A combat robot's hinged fork, 3 mm thick with a 9.2 mm bore, has to swing freely on the outside of an aluminium upright and stay on through 1 m falls. Its pivot is an M6 countersunk screw that comes through a 6.1 mm hole from the inner side and stands 6.5 mm out of the upright's face. The part to design goes on that screw, carries the fork and keeps it from coming off; it must be tightened to 5 N m without pinching the fork. The pivot is 8 mm above the arena floor, and the fork's eye has a radius of 6.5 mm, which the part should not overhang. Four are needed a year.

Tightening hard and swinging freely conflict unless the clamping force bypasses the fork. So this is a sleeve nut: a 9 mm sleeve, 3.2 mm long, bears on the upright, and the 3 mm fork turns on it with 0.2 mm of side play.

At 5 N m the M6 screw pulls about 5 / (0.2 × 0.006) = 4.2 kN. The sleeve's end bears on about 29 mm², so the aluminium sees some 145 MPa, which 6061-T6 takes without yielding.

The head is a hexagon 11 mm across flats and 2 mm thick, for an ordinary spanner. It covers the fork's bore by at least 0.8 mm. With its corners rounded it is 11.9 mm across, inside the 13 mm eye. The M6 thread runs the full 5.2 mm.

I turn it from C45 steel, mill the flats and blacken it.

The part in build123d (millimetres):

```python
"""Fork bush. A sleeve nut: it tightens against the upright, and the fork swings freely on its sleeve."""

from build123d import *

FORK_T = 3
FORK_PLAY = 0.2
BUSH_D, BUSH_L, BUSH_EDGE = 9, FORK_T + FORK_PLAY, 0.2
BUSH_AF, BUSH_HEAD = 11, 2
UP = (Align.CENTER, Align.CENTER, Align.MIN)


def bush_head():
    with BuildSketch() as outline:
        RegularPolygon(BUSH_AF / 2, 6, major_radius=False)
        fillet(outline.vertices(), 2.5)
    return outline.sketch


with BuildPart() as part:
    Cylinder(BUSH_D / 2, BUSH_L, align=UP)
    chamfer(part.edges().group_by(Axis.Z)[0], BUSH_EDGE)
    extrude(Plane.XY.offset(BUSH_L) * bush_head(), BUSH_HEAD)
    Hole(6 / 2)

result = part.part
```
